This is the fixed backbone of a fan motor whose rotor turns round the outside. Heights are from the underside of the guard's plate, positive towards the wiring box. The plate has a 62.6 mm bore and four M4 screws on a 76 mm circle. Below it hangs a stator with a 28 mm bore, from -52 to -21.5 mm. Two 10 × 22 × 6 mm bearings have their outer faces at +11.5 and -67.5 mm and carry a 1.7 kg wheel at 1,330 rpm. The lower one is pressed on the wheel's shaft; the upper one slides on it. The box seals on a 62 mm circle at +11.5 mm, with M4 screws at (±20, 9) and (±9, -20), an earth screw at (9, 20) and three leads through (-9, 20). The rotor's 84 mm rim turns up to -9.5 mm and its 95 mm band up to -15.5 mm. Condensation is normal; 50,000 a year.

Bearings, stator, guard and box all meet here, so one A380 die casting holds them in line and carries heat out of the stator. Both bearing seats are bored in line.

The lower seat is 22.005 mm, a sliding fit. The upper one is 21.99 mm, a press fit, so each bearing can be fitted without force through its balls. The tube is 28.05 mm outside and grips the stator, which stops at a 31 mm shoulder and is kept there by a circlip.

A 92 mm skirt reaches down to -13.5 mm. It overlaps the rotor's rim by 4 mm and ends 2 mm above the band, which keeps splashes out without a rubbing seal.

Under the box the five M4 holes are blind: 9.5 mm deep in 12.5 mm bosses, so no water climbs through the threads. The guard's four holes may go through. The deck is 3 mm thick, the skirt thins from 3 mm to 2.4 mm at its lower edge, and the bosses run into the walls beside them.

CAD program (FreeCAD, mm):

```python
"""Stator flange. The underside of the guard's plate, the brief's zero, is at z = 87.5 here; z points towards the wiring box."""

import FreeCAD as App
import Part
from FreeCAD import Vector
from math import atan2, cos, degrees, radians, sin, tan

GUARD_SCREW_R = 38
RIB_ANGLES = (0, 90, 180, 270)
STACK_Z, LAMINATIONS, LAM_T = 35.5, 61, 0.5  # a stack is made up to its height with a sheet more or less
ROTOR_D = 92
CAST_WALL = 3
CAST_FILLET = 1
FLANGE_Z, SKIRT_Z, DECK_Z, DECK_D, BOSS_D = 87.5, 74, 99, 62, 9
BOSS_H, DECK_BOSS_H, THREAD_DEPTH, DRILL_DEPTH = 8, 12.5, 8, 9.5  # the screw holes in the deck are blind, so that no water gets into the box
TUBE_Z, TUBE_D, TUBE_GRIP, TUBE_SHOULDER_D, TUBE_BORE, TUBE_LEAD = 20, 28, 0.05, 31, 20, (0.5, 12)
CIRCLIP_D = 26.6
CIRCLIP_GROOVE_W = 1.6
BEARING_D = 22
BEARING_W = 6
SEAT_CHAMFER = 0.5
LOWER_SEAT_D = 22.005
UPPER_SEAT_D = 21.99
M4 = 4
M4_CORE = 3.3
LEAD_HOLE_D = 8
BOX_SCREWS, LEAD_AT, EARTH_AT = [(20, 9), (-20, 9), (-9, -20), (9, -20)], (-9, 20), (9, 20)
DECK_SCREWS = [*BOX_SCREWS, EARTH_AT]
STACK_H = LAMINATIONS * LAM_T
STACK_TOP = STACK_Z + STACK_H
TUBE_MIDDLE = (TUBE_Z + DECK_Z) / 2
ORIGIN, UP = Vector(0, 0, 0), Vector(0, 0, 1)


GUARD_SCREWS = [(GUARD_SCREW_R * cos(radians(a)), GUARD_SCREW_R * sin(radians(a))) for a in RIB_ANGLES]


def tapered_boss(inner, outer, bottom, top, taper):
    """Boss with round ends, along x from inner to outer; it narrows downwards."""
    height, top_r = top - bottom, BOSS_D / 2
    bottom_r = top_r - height * tan(radians(taper))
    start, end = inner + top_r, outer - top_r
    section = Part.makePolygon([
        Vector(start, -bottom_r, bottom), Vector(start, bottom_r, bottom),
        Vector(start, top_r, top), Vector(start, -top_r, top), Vector(start, -bottom_r, bottom)])
    web = Part.Face(section).extrude(Vector(end - start, 0, 0))
    ends = [
        Part.makeCone(bottom_r, top_r, height, Vector(x, 0, bottom), UP, 180).rotated(Vector(x, 0, 0), UP, turn)
        for x, turn in ((start, 90), (end, -90))
    ]
    return web.multiFuse(ends).removeSplitter()


def flange_blank(stock=0, draft=0):
    """Bearing tube with a seat for the stator (its knurl is not drawn), deck, skirt and screw bosses. Stock and draft are for the raw casting, on the faces that are turned; at 0 they give the finished part."""
    s, w, f, lower, upper, (lead_r, lead_h) = stock, CAST_WALL, CAST_FILLET, LOWER_SEAT_D / 2 - stock, UPPER_SEAT_D / 2 - stock, TUBE_LEAD
    stator, deck, skirt, bore = (TUBE_D + TUBE_GRIP) / 2 + s, DECK_D / 2, ROTOR_D / 2, TUBE_BORE / 2
    undersides = (DECK_Z - w, FLANGE_Z - w)
    profile = [
        (lower, TUBE_Z - s), (stator - lead_r, TUBE_Z - s), (stator, TUBE_Z + lead_h), (stator + 2 * draft, STACK_TOP - s), (TUBE_SHOULDER_D / 2, STACK_TOP - s),
        (TUBE_SHOULDER_D / 2 + 0.6, DECK_Z - w), (deck - w - 0.6, DECK_Z - w), (deck - w, FLANGE_Z - w),
        (skirt - w, FLANGE_Z - w), (skirt - w + 0.6, SKIRT_Z), (skirt + s + draft, SKIRT_Z), (skirt + s, FLANGE_Z + s),
        (deck + s + draft, FLANGE_Z + s), (deck + s, DECK_Z + s), (upper, DECK_Z + s), (upper - draft, DECK_Z - BEARING_W + s),
        (bore, DECK_Z - BEARING_W + s), (bore - 0.8, TUBE_MIDDLE), (bore, TUBE_Z + BEARING_W - s), (lower - draft, TUBE_Z + BEARING_W - s)]
    outline = Part.makePolygon([Vector(r, 0, z) for r, z in profile + profile[:1]])
    blank = Part.Face(outline).revolve(ORIGIN, UP, 360)
    corners = [
        e for e in blank.Edges
        if isinstance(e.Curve, Part.Circle) and any(abs(e.Curve.Center.z - z) < 0.01 for z in undersides)
    ]
    blank = blank.makeFillet(f, corners)
    bosses = []
    for z, height, places, inner, outer in ((FLANGE_Z, BOSS_H, GUARD_SCREWS, deck + 2, skirt - 1),
                                            (DECK_Z, DECK_BOSS_H, DECK_SCREWS, TUBE_D / 2 - 0.5, deck - 0.5)):
        for x, y in places:  # the bosses run into the walls beside them
            boss = tapered_boss(inner, outer, z - height, z - w + 0.5, 4)
            bosses.append(boss.rotated(ORIGIN, UP, degrees(atan2(y, x))))
    return blank.multiFuse(bosses).removeSplitter()


def drill(place, z, diameter, depth):
    x, y = place
    return Part.makeCylinder(diameter / 2, depth, Vector(x, y, z - depth))


groove_at = Vector(0, 0, STACK_Z - CIRCLIP_GROOVE_W)
groove = Part.makeCylinder(TUBE_SHOULDER_D / 2, CIRCLIP_GROOVE_W, groove_at).cut(
    Part.makeCylinder(CIRCLIP_D / 2, CIRCLIP_GROOVE_W, groove_at))
cone_r, cone_h = BEARING_D / 2 + SEAT_CHAMFER, (BEARING_D - TUBE_BORE) / 2 + SEAT_CHAMFER
upper_cone = Part.makeCone(TUBE_BORE / 2, cone_r, cone_h, Vector(0, 0, DECK_Z - cone_h))
lower_cone = Part.makeCone(cone_r, TUBE_BORE / 2, cone_h, Vector(0, 0, TUBE_Z))

flange = flange_blank().cut(groove).cut(upper_cone).cut(lower_cone)
for place in GUARD_SCREWS:
    flange = flange.cut(drill(place, FLANGE_Z, M4, BOSS_H))
for place in DECK_SCREWS:
    flange = flange.cut(drill(place, DECK_Z, M4_CORE, DRILL_DEPTH))
    flange = flange.cut(drill(place, DECK_Z, M4, THREAD_DEPTH))
flange = flange.cut(drill(LEAD_AT, DECK_Z, LEAD_HOLE_D, BOSS_H))

result = flange.removeSplitter()
Part.show(result)
```
